- One of two opposed cutting jaws of a hand bolt cutter.
- Datum: its pivot axis. The tool's centre line, where the edges meet, lies 16 mm inward.
- Pivot pin 9.95 mm, between side plates 8.15 mm apart that reach 14.5 mm ahead of the axis.
- Tail pin 7.9 mm, 70.1 mm behind and 4.7 mm outward, in a fork 8.4 mm wide.
- The opposite jaw has one timing tooth, on the line between the pivots when both jaws are 4.5° open. It is 3 mm wide at the centre line and reaches 0.9 mm past it. The jaws must turn equally and oppositely over 10°.
- Load: 26 kN outward, 22 mm ahead of the axis, balanced by 8.2 kN at the tail.
- Cuts 8 mm rod, and 5 mm wire of 1,600 N/mm².
- Tips must open 10 mm in 9.5° of rocking.
- 20,000 a year, used outdoors.

The edge must outlast hard wire while the body bends heavily, so I forge the jaw in 42CrMo4 and harden it right through to 55 HRC. It is 8 mm thick, which leaves 0.15 mm between the plates.

The blade reaches 35.5 mm ahead of the pivot, where 9.5° moves each tip about 6 mm. Its edge has a 75° included angle. Behind the pivot the arm is 22 mm wide; 8.2 kN × 49 mm bends it at about 750 N/mm².

Two teeth straddle the opposite jaw's single one. Their gap has 1.4 mm root radii, and scoops of 5 and 6 mm radius lead away from the teeth, because this side is in tension and a sharp notch could start a crack. The teeth are broached before hardening.

The forging parts in its middle plane, with 10° of draft and sunk panels 1 mm deep. The tail eye leaves 4 mm round its 8 mm bore in the middle plane, and 3.3 mm at the faces. Bores, faces and edge are ground last.

The part in FreeCAD (millimetres):

```python
"""Left jaw."""

from math import cos, radians, sin, sqrt, tan
import FreeCAD as App
import Part
from FreeCAD import Vector

JAW_X, JAW_T, JAW_DRAFT = 16, 8, 10  # each jaw's pivot stands JAW_X from the centre line
JAW_TIP, JAW_BACK, JAW_EYE = -35.5, 12, 8
JAW_OUTLINE = [(-17, JAW_TIP, 2), (-3.5, JAW_TIP, 10), (JAW_BACK, -19.5, 44), (JAW_BACK, 70, 0), (-2.5, 70, 0),
               (-11.5, 10.5, 18), (-19, 4.5, 2), (-19, -8, 3), (-17, -11, 3)]
ARM_PANEL = [(-5.5, 19, 1.5), (8.5, 19, 1.5), (7.5, 57.5, 1.5), (0.5, 57.5, 1.5)]
NOSE_PANEL = [(-4, -15.5, 1), (-4, -30, 1), (2.5, -22.5, 15), (5.5, -15.5, 1)]
PANEL_DEPTH, POCKET_SLOPE = 1, 30
EDGE_GAP, EDGE_ANGLE, EDGE_ROOT = 0.2, 75, -11  # the gap is between the two jaws' edges as drawn, and closes at the tips first
EDGE_X = EDGE_GAP / 2 - JAW_X
BEVEL_R = 5  # the bevels run out behind EDGE_ROOT
LEFT_FLANK = [(-18.5, 2.4, 1), (-14.6, 1.2, 1.4)]
LEFT_TEETH = [(-9, -8, 5), *[(x, -y, r) for x, y, r in LEFT_FLANK], *LEFT_FLANK[::-1], (-13, 6, 6)]
TEETH_CLEAR, TEETH_TURN = [(-13, 13, 0), (-23, 13, 0), (-23, -21, 0)], -4.5  # the broach's back, and its angle
CENTRE_Y = 77.5
SPLAY = 2.5
TAIL = (21, -6.5)
EAR_T = 15
STRAP_D = 10
TAIL_D = 8
UP = Vector(0, 0, 1)
ARM = App.Placement(Vector(0, CENTRE_Y, 0), App.Rotation(UP, -SPLAY))
JAW_TAIL = Vector(-JAW_X, 0, 0) + ARM.multVec(Vector(*TAIL, 0))
FAR = 80


def bends(corners):
    """The arcs at anticlockwise (x, y, radius) corners.

    Each is a centre, a radius (negative in a hollow corner) and the outward
    normals at its start, middle and end.
    """
    points = [Vector(x, y, 0) for x, y, _ in corners]
    arcs = []
    for i, (_, _, r) in enumerate(corners):
        corner = points[i]
        arriving = (corner - points[i - 1]).normalize()
        leaving = (points[(i + 1) % len(points)] - corner).normalize()
        first, last = arriving.cross(UP), leaving.cross(UP)
        middle = (first + last).normalize()
        if arriving.cross(leaving).z < 0:
            r = -r
        centre = corner - middle * (r / middle.dot(first))
        arcs.append((centre, r, (first, middle, last)))
    return arcs


def outline(arcs, z=0, grow=0):
    """A closed profile through arcs, at height z and grown outwards."""
    lift = Vector(0, 0, z)
    runs = [[centre + normal * (r + grow) + lift for normal in normals] for centre, r, normals in arcs]
    edges = []
    for i, (start, middle, end) in enumerate(runs):
        last = runs[i - 1][2]
        if (start - last).Length > 1e-6:
            edges.append(Part.LineSegment(last, start).toShape())
        if arcs[i][1]:
            edges.append(Part.Arc(start, middle, end).toShape())
    return Part.Wire(edges)


def drafted(arcs, z, height, slope):
    """A solid on a rounded profile, whose walls lean outwards by slope."""
    top = outline(arcs, z + height, height * tan(radians(slope)))
    return Part.makeLoft([outline(arcs, z), top], True, True)


def pocket(corners, floor, radius):
    """A hollow that the die sinks into a forging."""
    hollow = drafted(bends(corners), floor, EAR_T / 2 - floor, POCKET_SLOPE)
    rim = [e for e in hollow.Edges if all(abs(v.Z - floor) < 1e-6 for v in e.Vertexes)]
    return hollow.makeFillet(radius, rim)


def eye_neck(near, far):
    """Where a side of the jaw blends into the eye: centre, side's normal, eye's normal."""
    near, far = Vector(near[0], near[1], 0), Vector(far[0], far[1], 0)
    away = (far - near).normalize()
    offset = near - JAW_TAIL
    offset = offset - away * offset.dot(away)
    reach = offset.Length + JAW_EYE
    side = offset.normalize()
    centre = JAW_TAIL + side * reach + away * sqrt((2 * JAW_EYE) ** 2 - reach ** 2)
    return centre, side, (centre - JAW_TAIL).normalize()


def jaw_plan():
    """The jaw's outline, with the eye in place of its two square corners."""
    right, right_side, right_eye = eye_neck(JAW_OUTLINE[3], JAW_OUTLINE[2])
    left, left_side, left_eye = eye_neck(JAW_OUTLINE[4], JAW_OUTLINE[5])
    plan = bends(JAW_OUTLINE)
    plan[3:5] = [
        (right, -JAW_EYE, (right_side, (right_side + right_eye).normalize(), right_eye)),
        (JAW_TAIL, JAW_EYE, (right_eye, Vector(0, 1, 0), left_eye)),
        (left, -JAW_EYE, (left_eye, (left_eye + left_side).normalize(), left_side)),
    ]
    return plan


def jaw_forging(stock=0):
    """Both jaws come from one forging, with stock on its faces and bevels."""
    half = radians(EDGE_ANGLE / 2)
    bevel_end = EDGE_ROOT + BEVEL_R
    profile = outline(bends([(-FAR, stock, 0), (bevel_end, stock, BEVEL_R), (bevel_end, FAR, 0), (-FAR, FAR, 0)]),
                      -2 * JAW_T)
    bevel = Part.Face(profile).extrude(Vector(0, 0, 4 * JAW_T))
    bevel.Placement = App.Placement(
        Vector(EDGE_X, 0, 0),
        App.Rotation(Vector(0, 1, 0), Vector(-sin(half), 0, cos(half)), Vector(cos(half), 0, sin(half))),
    )
    jaw = drafted(jaw_plan(), 0, JAW_T / 2 + stock, -JAW_DRAFT).cut(bevel)
    for panel in (ARM_PANEL, NOSE_PANEL):
        jaw = jaw.cut(pocket(panel, JAW_T / 2 - PANEL_DEPTH, PANEL_DEPTH))
    return jaw.fuse(jaw.mirror(Vector(0, 0, 0), UP)).removeSplitter()


def teeth_relief(teeth):
    """What the broach cuts away round a jaw's teeth."""
    relief = Part.Face(outline(bends(teeth + TEETH_CLEAR), -JAW_T)).extrude(Vector(0, 0, 2 * JAW_T))
    relief.rotate(Vector(0, 0, 0), UP, TEETH_TURN)
    return relief


strap_hole = Part.makeCylinder(STRAP_D / 2, 2 * JAW_T, Vector(0, 0, -JAW_T))
tail_hole = Part.makeCylinder(TAIL_D / 2, 2 * JAW_T, JAW_TAIL + Vector(0, 0, -JAW_T))

result = jaw_forging().cut(teeth_relief(LEFT_TEETH)).cut(strap_hole).cut(tail_hole).removeSplitter()
Part.show(result)
```
